- Carries a roller that a spring presses into the notched wheel of a rotary switch. Two per switch, 60,000 a year.
- Distances are from the wheel's axis, along the slide's path.
- Roller: steel pin, 4 mm diameter, 12 mm long, parallel to the axis. Its centre moves from 10.3 to 13.1 mm.
- Wheel: teeth 7.6 mm thick at mid-height, running under the roller. Above and below them its hub is 13.8 mm across.
- Channel: 12.15 mm wide and 12.5 mm high, in glass-filled nylon. Its sides begin at 10 mm and its end wall stands at 26.4 mm.
- Spring: 9.4 mm outside, against the end wall. It must be 11.9 mm long at rest, giving 33 N, and 9.1 mm at full lift, giving 49 N.
- Leaving a notch, the wheel's 46° flank also pushes the roller sideways with about 33 / tan 46° = 32 N.
- Life: 3 million on-off cycles, two strokes each, greased, at −25 to +55 °C.

Six million strokes in a nylon channel call for a low-friction plastic, so I mould the slide in acetal.

It is a 12 mm square block, 15.2 mm long. At rest about 12.5 mm of it lies between the channel's sides, which take the roller's sideways push. At full lift it still stops 1.1 mm short of the end wall.

Two cheeks, 8.7 mm apart, straddle the wheel's teeth with 0.55 mm on each side. They end 3 mm in front of the roller's centre, which leaves 0.4 mm to the hub. The roller turns in 4.15 mm holes through both cheeks; the channel's floor and roof keep it in. At 49 N the pressure is 49 / (2 × 4 × 1.6) = 3.8 MPa.

The spring sits in a cup 8 mm deep and 10 mm wide at the mouth, so most of its length is guided. The cup's floor lies 4.2 mm behind the roller's centre, which sets the 11.9 mm spring length. The wall left between cup and roller gap is 1.6 mm.

The model, in CadQuery:

```python
"""Detent slide. A cup for the spring, and two cheeks that hold the roller astride the star wheel.

The origin is the roller's centre, 10.3 mm from the wheel's axis at rest; x points away from the wheel, along the slide's path."""

import cadquery as cq
from math import radians, sin

DRAFT = 0.75
STAR_ROOT = 7.5
STAR_FLANK = 46
STAR_H = 7.6
ROLLER = 4
ROLLER_HOLE = 4.15
SLIDE, SLIDE_NOSE, SLIDE_WEB, SLIDE_SEAT, SLIDE_L = 12, 3, 2.6, 4.2, 12.2
DETENT_WALL = 26.4
STAR_GAP = STAR_H + 1.1
ROLLER_X = STAR_ROOT + ROLLER / 2 / sin(radians(STAR_FLANK))
DETENT_SPRING = {"wire": 1.1, "outer": 9.4, "active_coils": 4.75, "free_length": 18, "fitted_length": DETENT_WALL - ROLLER_X - SLIDE_SEAT}

body = (
    cq.Workplane("YZ", origin=(-SLIDE_NOSE, 0, 0))
    .placeSketch(cq.Sketch().rect(SLIDE, SLIDE).vertices().fillet(0.5))
    .extrude(SLIDE_L + SLIDE_NOSE, taper=0.5)
)
spring_seat = (
    cq.Workplane("YZ", origin=(SLIDE_L, 0, 0))
    .circle(DETENT_SPRING["outer"] / 2 + 0.3)
    .extrude(SLIDE_SEAT - SLIDE_L, taper=DRAFT)
)
star_slot = (
    cq.Workplane("YZ", origin=(SLIDE_WEB, 0, 0))
    .rect(2 * SLIDE, STAR_GAP)
    .extrude(-SLIDE, taper=-DRAFT)
)
roller_hole = cq.Workplane("XY").circle(ROLLER_HOLE / 2).extrude(SLIDE, both=True)

result = body.cut(spring_seat).cut(star_slot).cut(roller_hole)
```
